Floor plate of a benchtop chiller: 29 kg empty, plus 85 N of liquid. Measure x from the middle and y from the front edge.

- Feet, M5 screws from below: x ±89, y 25 and 420.
- Compressor, 9.5 kg, on rubber mounts over upright M6 threads: x ±60, y 237.5 and 402.5.
- Condenser plates with M4 nuts: x ±90, y 50 and 82.
- Side panels, M4 screws from below: x ±106, y 70, 222.5 and 375. Their walls are 228 mm apart.
- Rear panel's flange with M4 nuts: x ±55, y 435.
- Tube clips, M5 screws from above: (77.5, 195) and (42, 189.5).
- Overflow hose, 16 mm: (-25, 166).
- Tab for the protective earth lead, 6.3 × 0.8 mm, upright on the top face: (20, 170).
- Grille tabs, 1 × 6 mm: x ±93.5, y 5 to 11. The grille tips forward 12° about the front edge.

Condensate and 70 % ethanol reach it. 2,000 a year.

Every neighbour meets this plate from above or below, so it can stay flat: 226 × 445 mm of steel DC01, turret punched and powder coated. That leaves 1 mm to each side panel.

The compressor bends the plate most. Taken as one load at its middle, its 93 N stands 295 and 100 mm from the two rows of feet: 93 × 295 × 100 / 395 = 6,950 N mm. On 226 × 2.5² / 6 = 235 mm³ that is 30 MPa. Sheet of 1 mm would see about 184 MPa and could yield.

Twelve holes take self-clinching nuts for feet, side panels and tube clips, so nobody has to hold a loose nut. Four 6 mm holes take pressed-in compressor studs. Where the neighbour carries the nut, the hole is 4.5 mm. The earth tab, a part of its own, is spot-welded on before coating and its blade masked, so that the lead meets bare metal.

The grille's slots are 3 × 7.7 mm, longer than the 6 mm tabs, so that a tipped tab doesn't jam. Outline, slots and hose hole have their edges broken by 0.2 mm.

The model, in FreeCAD:

```python
"""Base."""

import math
import FreeCAD as App
import Part
from FreeCAD import Vector

BOTH = (-1, 1)

HALF = 115
DEPTH = 445
BASE_T = 2.5  # sheet thickness
EDGE = 0.2  # the break that brushing the blanks gives the cut edges which a hand meets
CLINCH = {4: 5.4, 5: 6.4}  # self-clinching nuts: hole
FOOT_H = 14
FOOT_IN = 25
FLOOR = FOOT_H + BASE_T
GRILLE_HALF = 94
GRILLE_TILT = 12
TAB_Y = (5, 11)
OVERFLOW_OUT = (-25, 166)
HOSE_D = 16
COMPRESSOR_Y = 320
MOUNT_PITCH = (120, 165)
P_CLIP_SCREW = 17.5
DRIER_X = 95
ACCUMULATOR_XY = (68, 207)
P_CLIPS = (DRIER_X, 195, 180), (42, ACCUMULATOR_XY[1], -90)  # capillary, suction line
FEET = [(s * 89, y) for s in BOTH for y in (FOOT_IN, DEPTH - FOOT_IN)]
UNDER_SCREWS = [(s * 106, y) for s in BOTH for y in (70, DEPTH / 2, DEPTH - 70)]
SILL_SCREWS = [(s * 55, DEPTH - 10) for s in BOTH]
CONDENSER_SCREWS = [(s * 90, y) for s in BOTH for y in (50, 82)]
P_CLIP_SCREWS = [(x + P_CLIP_SCREW * math.cos(math.radians(turn)), y + P_CLIP_SCREW * math.sin(math.radians(turn)))
                 for x, y, turn in P_CLIPS]
MOUNTS = [(s * MOUNT_PITCH[0] / 2, t * MOUNT_PITCH[1] / 2) for s in BOTH for t in BOTH]
COMPRESSOR_STUDS = [(x, COMPRESSOR_Y + y) for x, y in MOUNTS]


def holes(places, d):
    """Cylinders right through the sheet."""
    return [Part.makeCylinder(d / 2, BASE_T + 2, Vector(x, y, FOOT_H - 1)) for x, y in places]


def flared(low, high):
    """The section of a slot whose two mouths are broken, as pairs of a width and a height."""
    return [(low - EDGE, FOOT_H), (low, FOOT_H + EDGE), (low, FLOOR - EDGE), (low - EDGE, FLOOR),
            (high + EDGE, FLOOR), (high, FLOOR - EDGE), (high, FOOT_H + EDGE), (high + EDGE, FOOT_H)]


def prism(points, way):
    return Part.Face(Part.makePolygon(points + points[:1])).extrude(way)


tilt = math.radians(GRILLE_TILT)
slot = TAB_Y[0] - 0.9, (TAB_Y[1] + BASE_T * math.sin(tilt)) / math.cos(tilt)  # longer than a tilted tab, which so never jams

base = Part.makeBox(2 * (HALF - 2), DEPTH, BASE_T, Vector(2 - HALF, 0, FOOT_H))
base = base.cut(holes([OVERFLOW_OUT], HOSE_D)[0])
base = base.makeChamfer(EDGE, [e for e in base.Edges if e.BoundBox.ZLength < BASE_T / 2])

# each break of a slot's edge stops square at the slot's corners
for s in BOTH:
    x0, x1 = sorted((s * (GRILLE_HALF - 2.2), s * (GRILLE_HALF + 0.8)))
    y0, y1 = slot
    base = base.cut(prism([Vector(x, y0, z) for x, z in flared(x0, x1)], Vector(0, y1 - y0, 0)))
    base = base.cut(prism([Vector(x0, y, z) for y, z in flared(y0, y1)], Vector(x1 - x0, 0, 0)))

base = base.cut(holes(FEET + P_CLIP_SCREWS, CLINCH[5])
                + holes(UNDER_SCREWS, CLINCH[4])
                + holes(CONDENSER_SCREWS + SILL_SCREWS, 4.5)
                + holes(COMPRESSOR_STUDS, 6))

result = base
Part.show(result)
```
